A drone's 3.9 kg battery lies on a 3 mm plywood floor with a 2 kg payload behind it. Something has to stop both from sliding forward, yet come out at every battery change, because the pack is lifted in ahead of its place and pushed aft.

All distances run forward from the pack's front face:
- Hold 9 g forward, about 520 N, spread over a foam pad 60 × 24 × 4 mm that is squeezed to 3 mm.
- The floor has two slots, 12.3 mm across and 8.3 mm fore and aft, centred 12 mm ahead and 15 mm either side of the middle.
- An M4 insert waits under the floor, 30 mm ahead, on the middle line.
- Nothing may stand out below the floor.
- Free room: 85 mm ahead, 58 mm to each side, 75 mm up, but only 55 mm up in the first 25 mm, where the pack's leads come out.
- One loose fastener at most.
- 100 a year.

The push should go into the floor directly, and not through the screw in shear. Two tongues, 12 × 8 mm, drop into the slots and end flush with the underside. Less the chamfer on its lower edge, each bears 260 N on 12 × 2.5 mm of plywood, about 8.7 MPa.

The push acts about 14 mm up and tries to tip the part over its front edge. I carry the base 55 mm forward, which puts that edge 28 mm ahead of the screw. The tongues bear 1.25 mm below the base, so the screw holds down 520 × 15.25/28 = 283 N, on a seat 6 mm thick.

The face behind the pad is 60 mm wide, 26 mm high and 3 mm thick. Two sloping side webs of 2.5 mm brace it from a 2.5 mm base. Printed in PA12 powder, the webs, tongues and seat come as one piece without a tool. The tongues' lower edges are chamfered 0.5 mm, so they find their slots.

CAD program (FreeCAD, mm):

```python
"""Pack chock. The pack's forward stop; it stands on z = 0. Forward is -y, and the pack's front face lies at y = -140."""

import FreeCAD as App
import Part
from FreeCAD import Vector

PLY = 3
WEB = 3
FLOOR_Z = 137
PACK = (130, 180, 78)
PACK_Y = 40
PACK_PAD_T = 3
CHOCK = (60, 55, 26)
CHOCK_WEB = (20, 2.5)
CHOCK_TONGUE = (15, -152, 12, 8)
CHOCK_SCREW = -170
CHOCK_SEAT = 6
PACK_BOX = (-PACK[0] / 2, PACK[0] / 2, PACK_Y - PACK[1], PACK_Y, FLOOR_Z + PLY, FLOOR_Z + PLY + PACK[2])
CHOCK_Y = PACK_BOX[2] - PACK_PAD_T
SIDES = (("Left", 1), ("Right", -1))


def slab(x0, x1, y0, y1, z0, z1):
    """A block between two corners."""
    return Part.makeBox(x1 - x0, y1 - y0, z1 - z0, Vector(x0, y0, z0))


(width, length, high), (half, web), (x, y, *tongue) = CHOCK, CHOCK_WEB, CHOCK_TONGUE
profile = [(CHOCK_Y, 0), (CHOCK_Y, high), (CHOCK_Y - WEB, high), (CHOCK_Y - length, WEB), (CHOCK_Y - length, 0)]
wire = Part.makePolygon([Vector(-half, py, pz) for py, pz in profile + profile[:1]])
chock = Part.Face(wire).extrude(Vector(2 * half, 0, 0))
chock = chock.cut(slab(web - half, half - web, CHOCK_Y - length, CHOCK_Y - WEB, web, high))
chock = chock.multiFuse([
    slab(-width / 2, width / 2, CHOCK_Y - WEB, CHOCK_Y, 0, high),
    slab(-half, half, CHOCK_SCREW - 6, CHOCK_SCREW + 6, 0, CHOCK_SEAT),
    *[Part.makeBox(*tongue, 2 * PLY, Vector(s * x - tongue[0] / 2, y - tongue[1] / 2, -PLY)) for _, s in SIDES],
]).removeSplitter()
chock = chock.makeChamfer(0.5, [e for e in chock.Edges if e.CenterOfMass.z < -PLY + 0.01])
chock = chock.cut(Part.makeCylinder(4.5 / 2, high + PLY, Vector(0, CHOCK_SCREW, -PLY)))

result = chock
Part.show(result)
```
